The lid closes a valve's air cylinder, holds down its springs and ends its stroke. Zero is the cylinder's rim, up positive.

- Cylinder: 82 mm outside, female M76 x 1 from -7.5 to -1.5, plain 76.2 mm bore above that and also below it, down to a shoulder at -9.0.
- Springs: a shim, 35 mm outside and 25 mm inside, must bear at +12.0. The springs press with 1.3 kN shut and 1.8 kN open, and first touch 4.8 mm before the lid is home. It must go on without a press.
- Stop: a plastic pin, 15.8 mm across, rises to +17.0 and must halt there. At 12 bar it hits with 2.95 kN, 10,000 times.
- Piston: top face at -9.0 when open. If the pin yields, the piston should be caught 0.2 mm later.

The room above the piston must breathe, and dirt must stay out of the thread. Keep it light. One per valve, 300 a year.

Low mass and a total thrust of 4.75 kN suit 7075-T6, turned from bar and anodised.

The threaded spigot reaches down to -8.8, which catches the piston 0.2 mm after the pin should have stopped it. It also bites 6.7 mm before the lid is home, nearly two turns before the springs touch, so the lid goes on by hand tool.

A 44 mm boss houses the springs in a 35.2 mm bore up to +12.0. An 18 mm bore continues to +17.0 for the pin. The roof above is 2.5 mm thick. Taken as a clamped disc of 9 mm radius, pressed evenly over the pin's 7.9 mm radius, its edge sees 1.5 × 2950/(π × 2.5²) × (1 - 7.9²/(2 × 9²)) = 139 MPa at every stroke. So the corner is rounded to 1 mm, and its fatigue life is to be tested.

Two 2.5 mm holes, 25 mm from the axis, vent the room and take a pin spanner. A groove under the rim holds a 1 mm O-ring that shields the thread.

CAD program (OpenSCAD, mm):

```openscad
// Lid.

$fn = 180;

STROKE = 2.5;
EDGE = 0.3;  // broken edges
SEAT_EDGE = 0.2;
SPIGOT_EDGE = 0.6;
YOKE_Z = 67.5;
YOKE_H = 29;
CUP_D = 82;
CUP_H = 22.5;
FLOOR_T = 4.5;
LID_THREAD = 76;
LID_SEAT_D = 76.2;
HOUSING_H = YOKE_H + CUP_H;
FLOOR = YOKE_H + FLOOR_T;
LID_Z = YOKE_Z + HOUSING_H;
PISTON_T = 6;
PISTON_GAP = 0.5;
GUIDE_FLANGE = 1.5;
STOP_HEAD = 3.5;
DISCS = 12;
DISC_FITTED = 1.75;
SHIM_T = 1;
PISTON_Z = YOKE_Z + FLOOR + PISTON_GAP;
GUIDE_Z = PISTON_Z + PISTON_T;
STACK_Z = GUIDE_Z + GUIDE_FLANGE;
STACK_L = DISCS * DISC_FITTED;
GUIDE_L = GUIDE_FLANGE + STACK_L;
RIM_T = 4;
BOSS_D = 44;
LID_H = 19.5;
LID_HOLE_D = 2.5;
LID_HOLE_Y = 25;
LID_CORD_GROOVE = 1.5;
LID_CORD_DEPTH = 0.8;
SPRING_BORE = 35.2;
STOP_BORE = 18;
OVERTRAVEL = 0.2;  // if the hot stop pin gives, the piston lands on the spigot
STOP_R = 1;  // rounds the root of the thin roof that the stop pin loads at every stroke
LID_SPIGOT = LID_Z - (GUIDE_Z + STROKE + OVERTRAVEL);
CEILING = STACK_Z + STACK_L + SHIM_T - LID_Z;
STOP_FACE = GUIDE_Z + GUIDE_L + STOP_HEAD + STROKE - LID_Z;
eps = 0.01;

// Half sections: x is the radius, y the height.
module lid_out() {
    polygon([
        [0, -LID_SPIGOT],
        [LID_THREAD / 2 - SPIGOT_EDGE, -LID_SPIGOT],
        [LID_THREAD / 2, -LID_SPIGOT + SPIGOT_EDGE],
        [LID_THREAD / 2, 0],
        [CUP_D / 2 - SEAT_EDGE, 0],
        [CUP_D / 2, SEAT_EDGE],
        [CUP_D / 2, RIM_T - EDGE],
        [CUP_D / 2 - EDGE, RIM_T],
        [BOSS_D / 2, RIM_T],
        [BOSS_D / 2, LID_H - EDGE],
        [BOSS_D / 2 - EDGE, LID_H],
        [0, LID_H]
    ]);
}

module lid_in() {
    polygon([
        [-eps, -LID_SPIGOT - eps],
        [SPRING_BORE / 2 + SPIGOT_EDGE + eps, -LID_SPIGOT - eps],
        [SPRING_BORE / 2, -LID_SPIGOT + SPIGOT_EDGE],
        [SPRING_BORE / 2, CEILING],
        [STOP_BORE / 2, CEILING],
        for (a = [0 : 5 : 90])
            [STOP_BORE / 2 - STOP_R + STOP_R * cos(a), STOP_FACE - STOP_R + STOP_R * sin(a)],
        [-eps, STOP_FACE]
    ]);
}

module lid_groove() {
    translate([LID_SEAT_D / 2 - LID_CORD_DEPTH, -LID_CORD_GROOVE])
        square([(LID_THREAD - LID_SEAT_D) / 2 + LID_CORD_DEPTH + eps, LID_CORD_GROOVE]);
}

difference() {
    rotate_extrude()
        difference() {
            lid_out();
            lid_in();
            lid_groove();
        }
    // vents, which also take a pin spanner
    for (y = [-LID_HOLE_Y, LID_HOLE_Y])
        translate([0, y, 0])
            cylinder(d = LID_HOLE_D, h = 2 * LID_H, center = true);
}
```
